This is the turning flange of a humanoid robot's waist drives, three to a robot and 150 a year, and it passes up to 110 N m from a strain wave gear to a bracket. Measured back from the bracket's face, a 30 x 55 x 10 mm crossed roller bearing (inner ring 38 mm across) starts at 9 mm, a 2.5 mm clamp disc follows it, and then comes the gear's boss, 4.3 mm thick with a 16 mm bore, held by eight M4 x 14 screws on a 24 mm circle (first at 22.5°) and two 3 x 12 mm pins at 0° and 180°. The bracket has a 20 mm bore, six M5 screws on a 40 mm circle (first at 30°) and a 3 mm pin on that circle at 0°; the housing's opening round the flange is 48.6 mm, and an 8 mm cable tube with a 6.5 mm bore ends inside the piece.

Everything here is concentric, so the piece is turned, then drilled and tapped on a mill. If the two pins took all the torque, each would carry 110 / 0.024 = 4.6 kN. Over 3 x 5.85 mm of hole that is 261 MPa, close to the yield of 6061, so the material is 7075-T6.

The flange is 48 mm across and 8.5 mm thick, which gives the M5 threads 1.7 diameters. Only a raised shoulder of 34.2 mm touches the bearing's inner ring, just inside the threaded holes.

The 30.01 mm journal stops 0.15 mm short of the ring's rear face, so the clamp disc bears on the ring. Behind it, a 15.98 mm pilot centres the gear's boss, and in front a 19.96 mm spigot centres the bracket.

The cable tube is bonded into an 8.03 mm bore against a shoulder. The throat there is as wide as the tube's bore, so the cable meets no edge, and it opens to 17 mm at the front.

CAD program (FreeCAD, mm):

```python
"""Waist drive output."""

import math
import FreeCAD as App
import Part
from FreeCAD import Vector

PITCH = {2: 0.4, 2.5: 0.45, 3: 0.5, 4: 0.7, 5: 0.8, 6: 1, 8: 1.25, 10: 1.5}
LENGTHS = (4, 5, 6, 8, 10, 12, 14, 16, 20, 25, 30, 35, 40, 45, 50)
LEAD_IN = 0.3  # chamfer on seats and spigots
CLOCK_PIN = (3, 8)
CLOCK_TIGHT = 2.98
TORQUE_PIN = (CLOCK_PIN[0], 12)
CLAMP_GAP = 0.15  # the seats of an output bearing are this much shorter than its rings, so that the screws clamp them
SLIP = 0.04
LIGHT_PRESS = 0.01
FLOAT = 0.02  # play of the pilot in the gear's boss
PILOT_HIGH = 2
TUBE_SEAT = 10

# Waist drive: depths count back from its output face
face = 9  # mounting face
flange = 48
pilot = 20
output = (5, 40, 6)  # thread, circle, count
bearing = (30, 55, 10)  # crossed rollers: bore, outside, width
disc = 2.5  # thickness of the clamp disc
cup_boss = (32, 16, 4.3)  # diameter, bore, thickness
cup_screws = (4, 24, 8)  # thread, circle, count
outside, wall = 8, 0.75  # cable tube


def polar(radius, angle):
    return radius * math.cos(math.radians(angle)), radius * math.sin(math.radians(angle))


def bolt_circle(pattern, half_step=True):
    """The places of a pattern (thread, circle, count); none lies toward +x unless half_step is off."""
    _, circle, count = pattern
    return [polar(circle / 2, 360 / count * (k + 0.5 * half_step)) for k in range(count)]


def holes(shape, places, diameter, start, end):
    low, depth = min(start, end), abs(end - start)
    return shape.cut([Part.makeCylinder(diameter / 2, depth, Vector(x, y, low)) for x, y in places])


def tapped(shape, places, thread, mouth, tip):
    """Blind holes for screws that end at tip: threaded 2 pitches further, and drilled 2 more."""
    step = math.copysign(2 * PITCH[thread], tip - mouth)
    shape = holes(shape, places, thread, mouth, tip + step)
    return holes(shape, places, round(thread - PITCH[thread], 2), mouth, tip + 2 * step)


def turned(*corners):
    """Revolves a section of (diameter, z) or (diameter, z, chamfer) about z."""
    spots = [Vector(c[0] / 2, 0, c[1]) for c in corners]
    points = []
    for k, (corner, spot) in enumerate(zip(corners, spots)):
        if len(corner) > 2:
            for other in (spots[k - 1], spots[(k + 1) % len(spots)]):
                points.append(spot + (other - spot).normalize() * corner[2])
        else:
            points.append(spot)
    section = Part.Face(Part.makePolygon(points + [points[0]]))
    return section.revolve(Vector(0, 0, 0), Vector(0, 0, 1), 360)


race = face  # front of the output bearing
journal, width = bearing[0] + LIGHT_PRESS, bearing[2]
full = race + width
start = full + 5 - TUBE_SEAT
tube, throat, back = outside + 0.03, outside - 2 * wall, full - CLAMP_GAP
shoulder = output[1] - max(output[0], CLOCK_PIN[0]) - 0.8
boss = cup_boss[1] - FLOAT  # pilot of the flexspline

part = turned(
    (tube, start),
    (throat, start),
    (throat, 5),
    (pilot - 3, -PILOT_HIGH),
    (pilot - SLIP, -PILOT_HIGH, LEAD_IN),
    (pilot - SLIP, 0),
    (flange, 0, LEAD_IN),
    (flange, face - 0.5),
    (shoulder, face - 0.5),
    (shoulder, race),
    (journal, race),
    (journal, back, LEAD_IN),
    (boss, back),
    (boss, full + 5, LEAD_IN),
    (tube, full + 5, LEAD_IN),
)

part = holes(part, bolt_circle(output), output[0], 0, face)
part = holes(part, [(output[1] / 2, 0)], CLOCK_TIGHT, 0, back)

cup_face = full + disc
cup_screw_length = max(n for n in LENGTHS if n <= cup_boss[2] + disc + 2.1 * cup_screws[0])
tip = cup_face + cup_boss[2] - cup_screw_length
part = tapped(part, bolt_circle(cup_screws), cup_screws[0], back, tip)

# Two torque pins between the screws of the cup's boss
cup_pins = bolt_circle((0, cup_screws[1], 2), half_step=False)
part = holes(part, cup_pins, CLOCK_TIGHT, back, full - TORQUE_PIN[1] / 2)
part = holes(part, cup_pins, TORQUE_PIN[0] - 0.2, back, full - TORQUE_PIN[1] / 2 - 2)

result = part
Part.show(result)
```
